A pool cleaner drags a retrieval line whose free end must stay at the surface, where the owner can find it. This float carries that end and stores the spare line: 3 m of 3 mm cord, wound on by hand so that the length suits the pool. A 43 mm ball, through which the cord runs, rests on top in the middle. From below, a flat cap 62 mm across closes the spool with a collar 38.5 mm wide and 3.6 mm high, and is welded to the spool's end. The hand pulls on the cord itself, so the float bears only its own parts. It sees sun and chlorinated water all season, and must float even if it fills with water. Fifty thousand are needed a year.

Polypropylene is lighter than water, so the float can't sink even when flooded, and needs no sealed chamber. Flooded, though, ring, cap and ball have only some 6 g of lift to spare, and 3 m of polyester cord would take nearly all of it, so the cord must be polypropylene too. Polypropylene also shrugs off chlorine, but not sun: the plain grade can turn brittle within a season, so this part needs a UV-stabilised one, and so does the cord, whose thin fibres weaken soonest.

One moulding makes ring, hub and spool. The ring is 125 mm across and 9 mm thick, wide enough to lie stable and be seen, and three spokes join it to the hub. Ring, spokes and hub are hollow from below with walls of about 2 mm, so they cool evenly, and a single core shapes them all.

The spool hangs from the hub. It is about 42 mm across and 60 mm long. One layer holds some 20 turns of 141 mm, or 2.8 m, so the whole cord fits in little more than one layer. Its lower end takes the cap's collar with 0.1 mm of play. A slot 6 mm wide lets the cord pass through the spool's wall.

On top, a hole of 30.8 mm gives the 43 mm ball a seat in which it centres itself.

The part in FreeCAD (millimetres):

```python
"""Float ring."""

import math
import FreeCAD as App
import Part
from FreeCAD import Vector

DRAFT = 1
RING_R, RING_Z, RING_D = 58, 52, 9
SPOOL_R = 21
BALL_R, BALL_Z = 21.5, 79


def slope(degrees):
    return math.tan(math.radians(degrees))


def outline(corners, z, grow=0):
    """A closed wire at height z through counterclockwise corners (x, y), moved outward by grow."""
    spots = [Vector(x, y, z) for x, y in corners]
    points = []
    for before, spot, after in zip(spots[-1:] + spots, spots, spots[1:] + spots[:1]):
        a, b = (spot - before).normalize(), (after - spot).normalize()
        points.append(spot + Vector(a.y + b.y, -a.x - b.x, 0) * (grow / (1 + a.dot(b))))
    return Part.makePolygon(points + points[:1])


def prism(corners, start, end, draft):
    """The outline lofted from height start to end; it narrows by draft on the way."""
    return Part.makeLoft([outline(corners, start), outline(corners, end, -abs(end - start) * slope(draft))], True, True)


def spun(corners):
    """The section through corners (radius, z) or (radius, z, rounding), revolved about z."""
    spots = [Vector(c[0], 0, c[1]) for c in corners]
    bends = []
    for before, spot, after, corner in zip(spots[-1:] + spots, spots, spots[1:] + spots[:1], corners):
        a, b = (spot - before).normalize(), (after - spot).normalize()
        if corner[2:]:
            half = a.getAngle(b) / 2
            back = corner[2] * math.tan(half)
            middle = spot + (b - a).normalize() * (corner[2] * (1 / math.cos(half) - 1))
            bends.append((spot - a * back, middle, spot + b * back))
        else:
            bends.append((spot,))
    edges = []
    for bend, following in zip(bends, bends[1:] + bends[:1]):
        if len(bend) == 3:
            edges.append(Part.Arc(*bend).toShape())
        edges.append(Part.LineSegment(bend[-1], following[0]).toShape())
    return Part.Face(Part.Wire(edges)).revolve(Vector(0, 0, 0), Vector(0, 0, 1), 360)


def spokes(side, plan, low):
    """Three spokes with the given side view (x, z) and plan (x, y) at height low."""
    points = [Vector(x, -12, z) for x, z in side]
    spoke = Part.Face(Part.makePolygon(points + points[:1])).extrude(Vector(0, 24, 0))
    spoke = spoke.common(prism(plan, low, BUOY_TOP, 8))
    return [spoke.rotated(Vector(0, 0, 0), Vector(0, 0, 1), 120 * k) for k in range(3)]


BUOY_TOP = 64


def buoy_hollows():
    """The rooms under ring, hub and spokes."""
    low, top, r = RING_Z - RING_D / 2 - 1, RING_Z + RING_D / 2, RING_D / 2
    return [spun([(RING_R - r + 2.1, low), (RING_R + r - 2.1, low), (RING_R + r - 2.3, top - 2.2, 2), (RING_R - r + 2.3, top - 2.2, 2)]),
            spun([(0, low), (35, low), (28.5, BUOY_TOP - 2.2, 2), (0, BUOY_TOP - 2.2)]),
            *spokes([(20, low), (RING_R, low), (RING_R, top - 3.4), (29, BUOY_TOP - 3.4), (20, BUOY_TOP - 3.4)],
                    [(20, -7.8), (RING_R, -3.8), (RING_R, 3.8), (20, 7.8)], low)]


r, low, seat = RING_D / 2, RING_Z - RING_D / 2, math.sqrt(BALL_R ** 2 - (BALL_Z - BUOY_TOP) ** 2)
ring = spun([(RING_R - r, low), (RING_R + r, low), (RING_R + r - 0.15, low + RING_D, r - 0.3), (RING_R - r + 0.15, low + RING_D, r - 0.3)])
hub = spun([(0, low), (37, low), (30, BUOY_TOP, 4), (0, BUOY_TOP)])
ring = ring.multiFuse([hub, *spokes([(20, low), (RING_R, low), (RING_R, low + RING_D - 1), (29, BUOY_TOP - 1), (20, BUOY_TOP - 1)],
                                    [(20, -10), (RING_R, -6), (RING_R, 6), (20, 10)], low)]).removeSplitter()
ring = ring.cut(buoy_hollows()).removeSplitter()

spool = spun([(SPOOL_R - 1.7, 2.4), (SPOOL_R - 0.3, 2.4), (SPOOL_R + 0.3, BUOY_TOP - 1), (SPOOL_R - 2.3, BUOY_TOP - 1)])
ring = ring.fuse(spool).removeSplitter()

ball_seat = Part.makeCylinder(seat, 15, Vector(0, 0, 55))
slot = prism([(SPOOL_R - 7, -3), (SPOOL_R + 7, -3), (SPOOL_R + 7, 3), (SPOOL_R - 7, 3)], 44, 0, -DRAFT)
ring = ring.cut([ball_seat, slot]).removeSplitter()

result = ring
Part.show(result)
```
